- The hollow shaft on which a water monitor pans; 18 L/s flow up through it at 8 bar.
- Datum: joint face to the monitor's pipe flange, counted downward.
- Pipe flange: 96 mm, with a spigot of 64 x 3 and a flat seal of 50 x 56.4, 2 mm thick when squeezed. Four M6 screws from above at (+-22, +-34.5).
- Deck hole 98 mm; a fixed cover starts at 7, with a 66 mm bore from there to 15.
- Bearings 61812 (60 x 78 x 10): 16 to 26 and 42 to 52. Between them a worm wheel, bore 60.1, keyway 5 wide.
- O-ring for a 55 mm shaft at 63.5, in a 55.5 mm socket whose floor is at 68.
- End stop: an arc 6.4 wide and 4 deep in the cover's top, at radius 40. Its pin, 6 x 14, also enters a hole in the pipe flange at (0, -40), 4.5 deep, and so sets the monitor's direction.
- Loads: 725 N sideways, 210 mm above the datum; 1.9 kN of water thrust upward.
- 20 yearly.

Water touches it and an O-ring runs on it, so it is stainless 304, turned from hollow bar with a 50 mm bore. Seal land, bearing seats and flange are cut in one chucking, to run true together.

From below, the steps only grow: 54.9 mm for the O-ring, 60.01 for bearings and wheel, 65.8 for the shoulder. Everything slides on from the free end, and a circlip in a 57 mm groove holds the stack against the shoulder and takes the 1.9 kN. A groove in the shoulder holds an O-ring against dust.

At the upper bearing the jet bends the shaft with 725 N x 231 mm = 167 N m; on 10,980 mm³ that is 15 MPa. The 3 mm deep keyway leaves 2 mm of wall, which is the thinnest place.

The flange is 96 x 6.5 mm, so it passes through the deck and clears the cover by 0.5. It has four M6 threads, a recess for spigot and seal, and a 6 mm hole for the stop pin.

The model, in build123d:

```python
"""Pan spindle. Z points up; the joint face, from which the brief counts downward, is at Z = 72."""

import math
from build123d import *

GASKET_GAP = 2
GRIP = 0.01
B61812 = (60, 78, 10)
BORE_D = 50
SOCKET_Z = 2
OUTLET_WELD = 72
WORM_Z = 38
WHEEL_HUB = 16
LOW_BEARING, HIGH_BEARING = WORM_Z - WHEEL_HUB / 2 - B61812[2], WORM_Z + WHEEL_HUB / 2
SEAL_D = 55
SEAL_GROOVE = 3.4
DUST_Z = 60.5
SHOULDER_D = 66
CIRCLIP_T, CIRCLIP_GROOVE, CIRCLIP_LAND = 2, 57, 4.6  # DIN 471
WHEEL_KEY = (5, 5)
WHEEL_KEY_DEPTH = 3
PAN_FLANGE_R = 48
PAN_FLANGE_T = 6.5
SPIGOT_D = 64
SPIGOT_L = 3
SEAL_POCKET = 57
LOOP_SCREWS = [(sx * 22, sy * 34.5) for sx in (-1, 1) for sy in (-1, 1)]  # M6, from above through the pipe flange
PAN_PIN = (6, 14)
PAN_PIN_R = 40


def outline(points, plane=Plane.XY):
    """A closed sketch through points (x, y), or (x, y, corner radius)."""
    with BuildSketch() as sketch:
        Polygon(*[p[:2] for p in points], align=None)
        for x, y, *radius in points:
            if radius:
                fillet(sketch.vertices().sort_by_distance((x, y, 0))[0], radius[0])
    return plane * sketch.sketch


def chamfered(profile):
    """A turned profile of (r, z) or (r, z, chamfer), with each chamfer as two points."""
    out = []
    for before, here, after in zip([profile[-1], *profile], profile, [*profile[1:], profile[0]]):
        for other in (before, after) if len(here) > 2 else ():
            share = here[2] / math.dist(here[:2], other[:2])
            out.append((here[0] + (other[0] - here[0]) * share, here[1] + (other[1] - here[1]) * share))
        out += [here] * (len(here) == 2)
    return out


def turned(profile, mode=Mode.ADD):
    revolve(outline(chamfered(profile), Plane.XZ), Axis.Z, mode=mode)


def face_at(origin, out):
    """A plane on a face whose outward normal is out."""
    return Plane(origin, z_dir=out)


def holes(d, places, way, depth):
    add([Solid.make_cylinder(d / 2, depth, face_at(p, way)) for p in places], mode=Mode.SUBTRACT)


def on_z(spots, z):
    return [(x, y, z) for x, y in spots]


def key_seat(width, length, z, floor):
    """A DIN 6885 keyway on the +X side of a shaft along Z."""
    with BuildSketch(Plane.YZ.offset(floor)) as slot:
        with Locations((0, z)):
            SlotOverall(length, width, rotation=90)
    extrude(slot.sketch, 10, mode=Mode.SUBTRACT)


Z = (0, 0, 1)
BORE_R = BORE_D / 2
SEAL_R = SEAL_D / 2
RACE_R = (B61812[0] + GRIP) / 2
CLIP_W = CIRCLIP_T + 0.15
SOCKET_FLOOR, SEAT_END = SOCKET_Z + 2, LOW_BEARING - CLIP_W - CIRCLIP_LAND


def groove(r, floor, z, width=SEAL_GROOVE):
    """The four corners of a groove, for a profile that runs toward -Z."""
    return [(r, z + width / 2), (floor, z + width / 2), (floor, z - width / 2), (r, z - width / 2)]


SHOULDER_Z, SHOULDER_R = HIGH_BEARING + B61812[2], SHOULDER_D / 2 - 0.1
SPINDLE_SEATS = [(BORE_R, SOCKET_FLOOR + 0.5), (SEAL_R - 0.05, SOCKET_FLOOR + 0.5, 1), (SEAL_R - 0.05, SEAT_END), (RACE_R, SEAT_END, 0.5),
                 *groove(RACE_R, CIRCLIP_GROOVE / 2, LOW_BEARING - CLIP_W / 2, CLIP_W)[::-1], (RACE_R, SHOULDER_Z), (SHOULDER_R, SHOULDER_Z, 0.3),
                 *groove(SHOULDER_R, SHOULDER_D / 2 - 2, DUST_Z)[::-1]]
FLANGE_Z = OUTLET_WELD - PAN_FLANGE_T
SPIGOT_Z = OUTLET_WELD - SPIGOT_L
PAN_SPINDLE = [*SPINDLE_SEATS, (SHOULDER_R, FLANGE_Z), (PAN_FLANGE_R, FLANGE_Z, 0.3), (PAN_FLANGE_R, OUTLET_WELD, 0.5), (SPIGOT_D / 2, OUTLET_WELD, 0.5), (SPIGOT_D / 2, SPIGOT_Z - 0.2),
               (SEAL_POCKET / 2, SPIGOT_Z - 0.2), (SEAL_POCKET / 2, SPIGOT_Z - GASKET_GAP), (BORE_R, SPIGOT_Z - GASKET_GAP)]

with BuildPart() as spindle:
    turned(PAN_SPINDLE)
    key_seat(WHEEL_KEY[0], WHEEL_HUB, WORM_Z, RACE_R - WHEEL_KEY_DEPTH)
    holes(6, on_z(LOOP_SCREWS, FLANGE_Z), Z, PAN_FLANGE_T)
    holes(PAN_PIN[0], [(0, -PAN_PIN_R, FLANGE_Z)], Z, PAN_FLANGE_T)

result = spindle.part
```
